Two of these carry a hose-chain tray below and beside a telescopic boom's fixed section.

Datum: the boom's side face and its underside.
- The side wall is flat from 26 mm above the underside upward; below that the corner is rounded.
- The tray's floor rests 182 mm below the underside, from 44 to 124 mm out from the side face.
- A cylinder clamp on the sliding section travels past, 17 mm out from the side face, from 17 mm below the underside upward. It must never touch. As the sliding section's pads wear, the clamp can come about 2 mm nearer to the side face.
- The chain in the tray comes no nearer to the side face than 54 mm.
- Load: tray, chain and hoses weigh about 6 kg. Allow for 500 N from someone leaning on the tray's outer edge at one hanger.
- Outdoor site use; 80 a year.

The passing clamp decides the shape. It passes 17 mm out from the side face with new pads, but only 15 mm out with worn ones. A 15 mm neck would then have no gap left, and the clamp could strike it. So the neck is 13 mm, which leaves 4 mm with new pads and 2 mm with worn ones. Below the clamp's path it widens to 32 mm, then turns out under the tray as an arm.

The neck is the weak section. With 500 N at the tray's edge, 117.5 mm from the neck's middle, and a plate 15 mm thick, it sees 58,750 / 422 = 139 MPa. S355 takes that with a factor above two. In 10 mm plate the same neck would see 58,750 / 282 = 208 MPa, a factor of only 1.7.

One flat laser-cut plate does it all, with no folds. It stands across the boom, so its full depth works in bending. The upper end reaches 66 mm above the boom's underside, which gives 40 mm of flat wall to weld to. The tray simply lies on the arm and is welded there.

CAD program (build123d, mm):

```python
"""Tray hanger. The boom's side face is at x = -84, with -x outward, and its underside at z = 84."""

from functools import cache
from math import radians, sin, tan
from build123d import *

OUTER = (168, 188, 26, -175, 1270, 8)
BOOM_X = OUTER[0] / 2
LOOP_X = (-198, -138)
LOOP_Z = (-95, 58)
TRAY_T = 3
HANGER_T = 15


def point(axis, level, a, b):
    return {"x": (level, a, b), "y": (a, level, b), "z": (a, b, level)}[axis]


SKETCH_PLANE = {"x": Plane.YZ, "y": Plane.XZ, "z": Plane.XY}


def edges_of(corners):
    """Lines and arcs through corners (a, b) or (a, b, radius)."""
    marks = []
    for before, here, after in zip(corners[-1:] + corners, corners, corners[1:] + corners[:1]):
        at = Vector(here[:2])
        u, v = ((Vector(c[:2]) - at).normalized() for c in (before, after))
        r, half = here[2] if len(here) > 2 else 0, radians(u.get_angle(v)) / 2
        marks.append((at + u * r / tan(half), at + (u + v).normalized() * (r / sin(half) - r), at + v * r / tan(half)))
    arcs = [Edge.make_three_point_arc(*m) for m in marks if (m[0] - m[2]).length > 1e-6]
    return arcs + [Edge.make_line(a[2], b[0]) for a, b in zip(marks, marks[1:] + marks[:1]) if (a[2] - b[0]).length > 1e-6]


def outline(corners, plane=Plane.XY):
    with BuildSketch(plane) as sketch:
        make_face(edges_of(list(corners)))
    return sketch.sketch


def plate(axis, start, end, corners, mode=Mode.ADD):
    """An outline extruded along an axis."""
    plane = SKETCH_PLANE[axis].shift_origin((0, 0, 0))
    sketch = outline(corners, Plane(point(axis, min(start, end), 0, 0), plane.x_dir, plane.z_dir))
    extrude(sketch, abs(end - start), dir=point(axis, 1, 0, 0), mode=mode)


@cache
def make_tray_hanger():
    """Its neck is 13 deep, to clear the passing clamp by 2 when the pads are worn."""
    floor, x = LOOP_Z[0] - TRAY_T, -BOOM_X
    with BuildPart() as part:
        plate("y", 0, HANGER_T, [(x, 150), (x - 13, 150, 5), (x - 13, 50, 20), (x - 32, 10, 20), (x - 32, floor, 5), (LOOP_X[0] - 10, floor), (LOOP_X[0] - 10, floor - 22, 5), (x, floor - 22, 20)])
    return part.part


result = make_tray_hanger()
```
